- One side of a 105 kg drone's landing gear, carrying a front and a rear foot.
- Datum: in the leg's own plane, midway between the feet, on their axis; u fore and aft, v up. The plane leans 10.5° inward.
- Frame sockets, 30.2 mm bore and 45 mm deep: the leg ends at u = ±262, v = 534, and runs down and outward at 24° to v. A level M5 cross bolt, square to the tube, sits 25 mm from each end.
- Rubber feet, 28.8 mm bore and 74 mm long, centred at u = ±331 on v = 0.
- Crossbar clamps grip 84 mm of a 30 mm round, centred at u = ±376, v = 274.
- Load case: landing at three times the weight, shared by four feet.
- Uneven, wet ground.
- 600 a year.

One bent tube can join both sockets and both feet without a weld. It is 6061, 30 × 1.5 mm, bent soft and then solution-treated, quenched and aged to T6, because the hardened tube would tend to crack at a tight bend. All eight bends lie in one plane and share a 60 mm radius, twice the diameter, so one die makes them.

A hard landing puts 105 × 9.81 × 3 / 4 = 770 N on a foot. The knee stands at most 116 mm outboard of the foot's middle, which gives 90 N m. With a section modulus of 912 mm³ that is 98 MPa, well below yield.

Between the feet the tube rises by 107 mm, so only the four feet touch uneven ground. The straights at the feet are about 82 mm long, enough for the 74 mm rubbers. The end holes are 5.5 mm, drilled in a jig after bending.

The model, in build123d:

```python
"""Leg."""

import math
from build123d import *

CLEAR = {3: 3.4, 4: 4.5, 5: 5.5, 6: 6.6, 8: 9}  # clearance holes, ISO 273 medium
LEG_D, LEG_WALL, LEG_BEND, LEG_SPLAY = 30, 1.5, 60, 10.5
FOOT_X = 277
FOOT_D = 40
LEG_PATH = [(-262, 545), (-447, 130), (-415, 20), (-260, 20), (-170, 125)]  # y and z of the front half's corners
SOCKET_DEPTH = 45
SOCKET_BOLT = 20


def cos(degrees):
    return math.cos(math.radians(degrees))


def sin(degrees):
    return math.sin(math.radians(degrees))


def tan(degrees):
    return math.tan(math.radians(degrees))


def spot(point, way=(0, 0, 1)):
    return Location(Plane(Vector(point), z_dir=Vector(way)))


def leg_place(side):
    """The leg's own plane: x fore and aft, y up from the axis of its feet."""
    return Location(Plane((side * FOOT_X, 0, FOOT_D / 2), x_dir=(0, side, 0), z_dir=(side * cos(LEG_SPLAY), 0, sin(LEG_SPLAY))))


def leg_corners():
    half = [(y, (z - FOOT_D / 2) / cos(LEG_SPLAY)) for y, z in LEG_PATH]
    return half + [(-u, v) for u, v in half[::-1]]


def leg_point(sx, sy, z):
    """Where the upper straight of a leg passes the height z."""
    (top_y, top_z), (knee_y, knee_z) = LEG_PATH[:2]
    return Vector(sx * (FOOT_X - (z - FOOT_D / 2) * tan(LEG_SPLAY)), -sy * (top_y + (knee_y - top_y) * (top_z - z) / (top_z - knee_z)), z)


def leg_way(sx, sy):
    return (leg_point(sx, sy, 1) - leg_point(sx, sy, 0)).normalized()


def socket_place(sx, sy):
    """At the socket's mouth: z up the leg, y level."""
    up = leg_way(sx, sy)
    return Location(Plane(leg_point(sx, sy, LEG_PATH[0][1]) - up * SOCKET_DEPTH, x_dir=Vector(0, 0, 1) - up * up.Z, z_dir=up))


def leg_holes():
    """The bolt holes at both ends, as places in the leg's own frame."""
    return [leg_place(1).inverse() * socket_place(1, sy) * spot((0, 0, SOCKET_BOLT), (0, 1, 0)) for sy in (1, -1)]


with BuildPart() as leg:
    with BuildLine() as path:
        FilletPolyline(*leg_corners(), radius=LEG_BEND)
    start, knee = (Vector(p) for p in leg_corners()[:2])
    with BuildSketch(Plane(start, z_dir=knee - start)):
        Circle(LEG_D / 2)
        Circle(LEG_D / 2 - LEG_WALL, mode=Mode.SUBTRACT)
    sweep(path=path.line)
    with Locations(*leg_holes()):
        Cylinder(CLEAR[5] / 2, LEG_D + 2, mode=Mode.SUBTRACT)

result = leg.part
```
